Motion-capture cameras follow a rover by two reflective balls, each on a thin rod that sticks out from the side of its deck. The rod's holder also serves as a spacer under the deck. Four are needed a year.

From the axis of the deck's screw:

- The deck lies 12 mm above the plate below it. One M3 screw passes down through deck, holder and plate.
- The deck's edge is 9 mm outboard.
- The rod is 3 mm in diameter. It runs level and square to the edge, at mid height between the plates, 5 mm to one side of the screw.
- The rod's inner end is 3 mm inboard of the screw's axis, and the 16 mm ball sits 135 mm outboard. Together they weigh about 3 g.
- The rod is glued in. The ball should stand within about 2 mm of its place before the glue sets.

A long rod in a short hole droops, so the hole's length matters most. The ball's 2 mm allows a tilt of less than a degree. I carry the hole in a round snout to 20 mm outboard of the screw, 11 mm past the deck's edge, which gives 23 mm of grip. With 0.2 mm of play, the ball end then strays about 0.2 × 138 / 23 = 1.2 mm.

The body is a block of 15 x 12 mm, 12 mm high, which takes the screw's clamping between deck and plate. Screw hole and rod hole pass each other with 1.7 mm of nylon between them.

A blind hole that crosses beside a screw hole, and a snout on a block, are one simple print in PA12 powder. So deep and narrow a hole comes out tight and holds caked powder, which can use up the 0.2 mm of play, so a 3.2 mm drill is run into it by hand, 23 mm deep. The rest is used as it comes. The snout is 6.6 mm across, which leaves a 1.7 mm wall round the rod.

CAD program (CadQuery, mm):

```python
"""Stalk holder. The middle deck spacer, with a socket for a marker stalk."""

import cadquery as cq

PRINT_CLEAR = 3.4
LEAD_IN = 0.4
POST_Y = 55
POST_W = 12
DECK_GAP = 12
STALK_D = 3
STALK_X = -5
STALK_FROM = 52

reach = 20
holder = (
    cq.Workplane("XY")
    .center(STALK_X / 2, 0)
    .rect(15, POST_W)
    .extrude(DECK_GAP)
    .edges("|Z")
    .fillet(1.5)
    .faces(">Z")
    .workplane(origin=(0, 0, 0))
    .hole(PRINT_CLEAR)
)

mouth = cq.Workplane("XZ", origin=(STALK_X, reach, DECK_GAP / 2))
holder = holder.union(mouth.circle(3.3).extrude(reach - POST_W / 2))
holder = (
    holder.faces(">Y")
    .workplane(centerOption="CenterOfBoundBox")
    .hole(STALK_D + 0.2, reach + POST_Y - STALK_FROM)
    .faces(">Y")
    .edges(cq.selectors.RadiusNthSelector(0))
    .chamfer(LEAD_IN)
)

result = holder
```
